Switch cards are stacked in a chassis, and radio noise must not leak through the seam between one card's top and the underside of the next. This strip closes that seam.

- It sits on a level steel strip, 19 mm deep front to back and 432 mm long. The rear 6 mm of that depth stop 6 mm short at each end.
- The gap to the steel above is 1.5 mm at the ends. It can grow to 2.0 mm further in, where the sheet below gives way.
- It must make electrical contact with both cards over this whole range.
- Cards slide in and out over it, front to back. The leading edge of a card's underside is turned up by 1.6 mm, except over the last 11 mm at each end of the strip, where it is flat and runs at a slant. The strip must not be caught, rolled or peeled off from either direction.
- Air at up to 40 °C; the strip is handled when cards are swapped.
- Yearly need: 4,000.

The strip must be soft, conductive and safe to slide over. Foam wrapped in conductive fabric does this, stuck to the lower card.

Its section is a low D, 13 mm wide and 2.5 mm high. In the 1.5 mm gap it is squeezed by 40%, and at 2.0 mm still by 20%, so contact holds over the whole range. The crown stands 1.0 mm above the level of the next card's underside, less than the 1.6 mm by which that card's edge is turned up, so the edge rides on instead of butting against it. At the ends, the flat slanted edge meets the arc 1.5 mm up, where it slopes by only 24°, and climbs it little by little.

The arc falls to edges only 0.5 mm high on both sides. A card can therefore climb it whether it is going in or coming out. The wide flat base gives the adhesive 13 mm to resist the drag. The adhesive must be a conductive one, or it would insulate the fabric from the lower card. The gasket is stuck along the front of the level steel, the only 13 mm that run the full 432 mm. The section is constant, so each strip is simply cut with a blade from a bought-in profile to 432 mm. A saw would fray the fabric, and loose conductive threads could short a card.

The model, in FreeCAD:

```python
"""Gasket."""

import FreeCAD as App
import Part
from FreeCAD import Vector

HALF = 216
GASKET_W = 13
GASKET_H, GASKET_EDGE = 2.5, 0.5

# A low D, which the next card can ride over from either side.
left = Vector(-HALF, -GASKET_W / 2, GASKET_EDGE)
top = Vector(-HALF, 0, GASKET_H)
right = Vector(-HALF, GASKET_W / 2, GASKET_EDGE)
crown = Part.Arc(left, top, right).toShape()
base = Part.makePolygon([
    right,
    Vector(-HALF, GASKET_W / 2, 0),
    Vector(-HALF, -GASKET_W / 2, 0),
    left,
])
profile = Part.Face(Part.Wire([crown] + base.Edges))
gasket = profile.extrude(Vector(2 * HALF, 0, 0))

result = gasket
Part.show(result)
```
